This link joins a robot's forearm to its roll reducer. Datum: centre of the reducer's output face, x forward, y left, z up.
- Reducer output: 54 mm diameter, twelve M3 threads on a 40 mm circle, 4 mm pin hole at y = -23.5.
- Behind it, fixed: a 64 mm body from x = -3, and an 84 mm flange from x = -15 to -22, with twelve M3 screw heads, 3 high, on its front on a 74 mm circle; an 84 × 94 × 5 seal on the flange turns with this part. The elbow ends at x = -22.
- Forearm fork: flat joint at x = 48, 100 wide (130 with its covers) and about 88 high. M5 screws at y = 24 and -22, z = ±26; 4 mm pins at y = 46.5 and -36.
- A cable tube, 17.9 mm outside, lies on the axis; its flange takes two M3 on a 26 mm circle.
- At the roll's zero a 4 mm gauge pin lies across the seam with the elbow, which has a notch for it at y = -52.5, z = 0.
- Two M16 sockets face forward under the fork, at y = -28 and -4, z = -56, with room behind for their leads.
- Peak loads: 34 N m roll, 107 N m bending.
- Painted surroundings, indoors; 1,000 a year.

The part is a hollow transition from a round seam to a wide, flat joint, with a pocket hanging below. At 1,000 a year I cast it in A356 in a gravity die, with a sand core in the front end, and mill both ends.

A 54 mm recess, 2.5 deep, centres it on the output, so the pin only has to clock it. A 6 mm web takes the twelve screws and the cable tube. The seal sits in a 94 mm bore at the rear, 1 mm from the elbow.

At the front, metal runs out into the corners round four M5 threads, 12 deep. Bending of 107 N m over their 52 mm spacing pulls two screws with about 1 kN each. When the forearm is rolled so that it acts across a diagonal, one screw takes it on a lever of 69 mm, with about 1.6 kN; an M5 tightened to 6.5 N m clamps with about 6 kN. Between web and joint the room widens, which saves mass and lets leads bend.

The sockets screw into an 8 mm face on a chin 42 mm long, with walls of 4.5 mm.

The model, in CadQuery:

```python
"""Forearm neck.

The origin is the wrist's centre: the reducer's output face lies at x = -223. J4 is the roll axis.
"""

import math
import cadquery as cq

FOREARM = 335
DRAFT = math.tan(math.radians(2))
STOCK = 1.5  # on machined faces of castings
LEAD = 0.5  # lead-in chamfer
BLEND = 3  # in the hollow corners of castings
METRIC = {3: dict(pitch=0.5, core=2.5, clear=3.4), 5: dict(pitch=0.8, core=4.2, clear=5.5)}
J4_GEAR = dict(size=17, body=64, flange=84, seat=22, out=54, out_pcd=40, out_n=12, out_m=3, bore=19, pin=4)
PILOT = 2.5  # depth of the recess that centres a link on an output
DOWEL_LENGTH = 8
ORIGIN_PIN = 4  # the gauge pin that sets an axis's origin
SEALS = {"J4": dict(bore=84, outside=94, width=5)}
ELBOW_NOSE = 90
J4_ORIGIN = -52.5  # a pin lies in two notches across the seam at J4 = 0
NECK_BACK = ELBOW_NOSE + 1 - FOREARM
NECK_FRONT = -175
NECK_BACK_SECTION = (51, -51, (53, 44, 41, 12), (-52, -41, 41, 32))
NECK_FRONT_SECTION = (49, -46, (67, 57, 43.5, 8), (-63, -48, 36, 26))
NECK_WEB = 6
NECK_BOLTS = [(24, 26), (-22, 26), (-22, -26), (24, -26)]
NECK_EAR = 6.5  # radius of the metal round each
NECK_PINS = [(46.5, 0), (-36, 0)]
TOOL_SOCKETS = [(-28, -56), (-4, -56)]  # signals, network: in a chin under the neck
CHIN = [(*at, 12.5) for at in (*TOOL_SOCKETS, (-1, -26), (-31, -26))]
CHIN_LENGTH = 42
CHIN_WALL = 4.5
CHIN_FACE = 8  # thickness
TUBE_FLANGE = {25: (46, 37), 17: (33, 26)}  # diameter and screw circle, by reducer size
J4_OUTPUT = ELBOW_NOSE + J4_GEAR["seat"] - FOREARM
J4_DEPTH = J4_OUTPUT - NECK_BACK


def across(x):
    """A workplane across the roll axis, facing forward."""
    return cq.Workplane("YZ", origin=(x, 0, 0))


def oblong(x0, x1, y0, y1, r):
    return [(x1 - r, y1 - r, r), (x0 + r, y1 - r, r), (x0 + r, y0 + r, r), (x1 - r, y0 + r, r)]


def arcs(corners):
    """Start, middle and end of the arc at each corner of an outline."""
    normals = [math.atan2(b[1] - a[1], b[0] - a[0]) - math.acos((a[2] - b[2]) / math.dist(a[:2], b[:2])) for a, b in zip(corners, [*corners[1:], corners[0]])]
    found = []
    for k, (x, y, r) in enumerate(corners):
        start = normals[k - 1]
        turn = (normals[k] - start) % math.tau
        found.append([(x + r * math.cos(start + f * turn), y + r * math.sin(start + f * turn)) for f in (0, 0.5, 1)])
    return found


def outline(workplane, corners, grow=0):
    bends = arcs([(x, y, r + grow) for x, y, r in corners])
    path = workplane.moveTo(*bends[-1][2])
    for start, middle, end in bends:
        path = path.lineTo(*start).threePointArc(middle, end)
    return path.close()


def prism(corners, x0, x1, grow=0):
    """An outline carried from x0 to x1."""
    return outline(across(x0), corners, grow).extrude(x1 - x0)


def turned(profile):
    """A half section (diameter, x) turned about the roll axis."""
    return cq.Workplane("XY").polyline([(x, d / 2) for d, x in profile]).close().revolve(360, (0, 0, 0), (1, 0, 0))


def reamed(d, depth, way=1):
    """A reamed hole with its mouth at the origin, running forward (way = 1) or back (-1)."""
    profile = [(0, 0), (d + 0.6, 0), (d, 0.3), (d, depth), (d - 0.2, depth), (d - 0.2, depth + 1), (0, depth + 1)]
    return turned([(size, way * x) for size, x in profile])


def pillow(top, bottom, *sides):
    (crown_l, y_l, z_l, r_l), (crown_r, y_r, z_r, r_r) = sides
    return (
        cq.Sketch()
        .arc((y_l, -z_l), (crown_l, 0), (y_l, z_l))
        .arc((y_l, z_l), (0, top), (y_r, z_r))
        .arc((y_r, z_r), (crown_r, 0), (y_r, -z_r))
        .arc((y_r, -z_r), (0, bottom), (y_l, -z_l))
        .assemble()
        .vertices(">X")
        .fillet(r_l)
        .reset()
        .vertices("<X")
        .fillet(r_r)
        .reset()
    )


def chin(inset, face):
    end = cq.Plane(origin=(NECK_FRONT - CHIN_LENGTH + inset, *TOOL_SOCKETS[0]), xDir=(0, 1, 0), normal=(1, 0, DRAFT))
    return (
        prism(CHIN, NECK_FRONT - 2 * CHIN_LENGTH, NECK_FRONT + face, grow=-inset)
        .cut(cq.Workplane(end).rect(200, 200).extrude(-100))
        .faces("<X")
        .edges()
        .fillet(8 - inset)
    )


def neck_skin():
    length = NECK_FRONT - NECK_BACK + 2 * STOCK
    body = (
        across(NECK_BACK - STOCK)
        .placeSketch(pillow(*NECK_BACK_SECTION), pillow(*NECK_FRONT_SECTION).moved(cq.Location(cq.Vector(0, 0, length))))
        .loft(ruled=True)
    )
    body = body.cut(turned([(95, -3), (141, 20), (160, 20), (160, -3)]).translate((NECK_BACK, 0, 0)))  # corners run out to the round seam
    bulge = chin(0, STOCK)

    def on_joint(edge):
        middle = cq.Vertex.makeVertex(*edge.positionAt(0.5).toTuple())
        return all(middle.distance(side.val()) < 0.01 for side in (body, bulge))

    return body.union(bulge).edges("%BSPLINE").filter(on_joint).fillet(BLEND)


def neck_room():
    floor = J4_OUTPUT + NECK_WEB + STOCK
    mouth = NECK_FRONT + STOCK
    opening = oblong(-31, 39, -38, 40, 18)
    room = outline(across(floor), opening, DRAFT * (floor - NECK_FRONT)).workplane(offset=mouth - floor)
    room = outline(room, opening, DRAFT * STOCK).loft(ruled=True).faces("<X").edges().fillet(4)
    belly = prism(oblong(-46, 51, -36, 38, 22), floor + 1, NECK_FRONT - 17).faces("<X or >X").edges().fillet(4)
    above = cq.Workplane("XY", origin=(NECK_FRONT, 0, CHIN[-1][1])).rect(200, 200).extrude(50)
    room = room.union(belly).union(chin(CHIN_WALL, -CHIN_FACE).cut(above))
    # Metal round the four screws that join neck and fork, run out into the corners
    for y, z in NECK_BOLTS:
        ear = [(y, z, NECK_EAR), (y + math.copysign(14, y), z + math.copysign(10, z), 2 * NECK_EAR)]
        room = room.cut(prism(ear, NECK_FRONT - 17, mouth))
    return room


neck = neck_skin().cut(neck_room())

# back and front faces
neck = neck.intersect(across(NECK_BACK).rect(200, 200).extrude(NECK_FRONT - NECK_BACK))

# J4 seal and output seat
seal = SEALS["J4"]
neck = neck.cut(
    turned([
        (0, 0),
        (seal["outside"] + 2 * LEAD, 0),
        (seal["outside"], LEAD),
        (seal["outside"], seal["width"]),
        (J4_GEAR["flange"] + 2, seal["width"]),
        (J4_GEAR["flange"] + 2, 11),
        (J4_GEAR["body"] + 4, 11),
        (J4_GEAR["body"] + 4, J4_DEPTH - PILOT),
        (J4_GEAR["out"] + 2 * LEAD, J4_DEPTH - PILOT),
        (J4_GEAR["out"], J4_DEPTH - PILOT + LEAD),
        (J4_GEAR["out"], J4_DEPTH),
        (0, J4_DEPTH),
    ]).translate((NECK_BACK, 0, 0))
)

# J4 origin notch
neck = neck.cut(across(NECK_BACK).center(J4_ORIGIN, 0).slot2D(2 * ORIGIN_PIN, ORIGIN_PIN).extrude(5))

# J4 screw seat
neck = neck.cut(across(J4_OUTPUT + NECK_WEB).circle(50 / 2).extrude(STOCK))

# cable tube seat
web = NECK_WEB + STOCK
neck = neck.cut(reamed(J4_GEAR["bore"] - 1, web).translate((J4_OUTPUT, 0, 0)))

# J4 output screws
neck = neck.cut(
    across(J4_OUTPUT)
    .polarArray(J4_GEAR["out_pcd"] / 2, 180 / J4_GEAR["out_n"], 360, J4_GEAR["out_n"])
    .circle(METRIC[J4_GEAR["out_m"]]["clear"] / 2)
    .extrude(web)
)

# J4 dowel
neck = neck.cut(reamed(J4_GEAR["pin"], web).translate((J4_OUTPUT, 3.5 - J4_GEAR["out"] / 2, 0)))

# cable tube screws
tube_screw = TUBE_FLANGE[J4_GEAR["size"]][1] / 2
neck = neck.cut(across(J4_OUTPUT).pushPoints([(tube_screw, 0), (-tube_screw, 0)]).circle(3 / 2).extrude(web))

# fork screws
neck = neck.cut(across(NECK_FRONT).pushPoints(NECK_BOLTS).circle(5 / 2).extrude(-12))
neck = neck.cut(across(NECK_FRONT).pushPoints(NECK_BOLTS).circle(METRIC[5]["core"] / 2).extrude(-12 - 2 * METRIC[5]["pitch"]))

# fork dowels
for y, z in NECK_PINS:
    neck = neck.cut(reamed(4, DOWEL_LENGTH / 2 + 0.5, -1).translate((NECK_FRONT, y, z)))

# tool socket threads
socket = turned([(0, 0), (16, 0), (16, -CHIN_FACE), (0, -CHIN_FACE)])
for y, z in TOOL_SOCKETS:
    neck = neck.cut(socket.translate((NECK_FRONT, y, z)), clean=False)

result = neck
```
